Each of two hydraulic jacks lifts one side of a site machine and wedges it under the ceiling. You are designing the rod between piston and foot.

Take the foot's seat as zero. The foot has a bore of 20.05 mm, 26 mm deep above that seat, and an M8 screw comes up through it, reaching 14 mm past the seat. The piston's flat face stands at 160 mm; behind it is an M12 thread, 20 mm deep. Between them the rod slides 100 mm through a cast-iron gland bored 20.08 mm.

The oil pushes with 2.83 kN. Before the ceiling is reached, the machine's weight acts 66 mm ahead of the foot's centre, which bends the rod by about 52 N m at the foot. Wet mortar and grit splash the exposed length. Quantity: 600 a year.

Gland and foot fix the diameter at 20 mm. Bending governs: 52 N m on the 765 mm³ that remain around the M8 thread is 68 MPa, which C45 carries easily. The axial 2.83 kN adds little.

I start from ground bar, so the sliding surface needs no turning, and hard chrome it against grit and wet mortar. Only the ends are machined.

- **Piston end:** a shoulder at 160 mm takes the thrust. The thread must be tightened hard, since part of the bending crosses this joint. The M12 stud is 16 mm long. Its first 4 mm are relieved to 9.4 mm, so that the piston pulls up flat on the shoulder. It ends 4 mm short of the thread's bottom.
- **Foot end:** an M8 thread 18 mm deep takes the screw's 14 mm.

Both rims have 0.5 mm chamfers, which lead the rod into its bores.

The part in CadQuery (millimetres):

```python
"""Ram rod."""

import cadquery as cq

JACK = 100
RAM_ROD = 20
RAM_LOW = 84
GLAND_IN = 11
PISTON_Z = RAM_LOW + GLAND_IN + JACK
FOOT_Z = 15
STUD = 16
ROD_SEAT = 20
ROD_TAP = 18
ROD_L = PISTON_Z - FOOT_Z - ROD_SEAT
TAP_D = 8
TAP_PITCH = 1.25


def turned(*profile):
    """Revolves the profile (radius, z)."""
    return cq.Workplane("XZ").polyline(profile).close().revolve(360, (0, 0, 0), (0, 1, 0))


def tapped(d, depth, pitch):
    """A blind thread, drilled three pitches deeper."""
    drill = round(d - pitch, 1)
    end = depth + 3 * pitch
    return turned((0, 0), (d / 2, 0), (d / 2, depth), (drill / 2, depth), (drill / 2, end), (0, end + 0.3 * drill))


def make_ram_rod():
    top, r = ROD_L, RAM_ROD / 2
    rod = turned((0, 0), (r - 0.5, 0), (r, 0.5), (r, top - 0.5), (r - 0.5, top), (4.7, top), (4.7, top + 4), (6, top + 4),
                 (6, top + STUD - 1.2), (4.8, top + STUD), (0, top + STUD))
    return rod.cut(tapped(TAP_D, ROD_TAP, TAP_PITCH))


result = make_ram_rod()
```
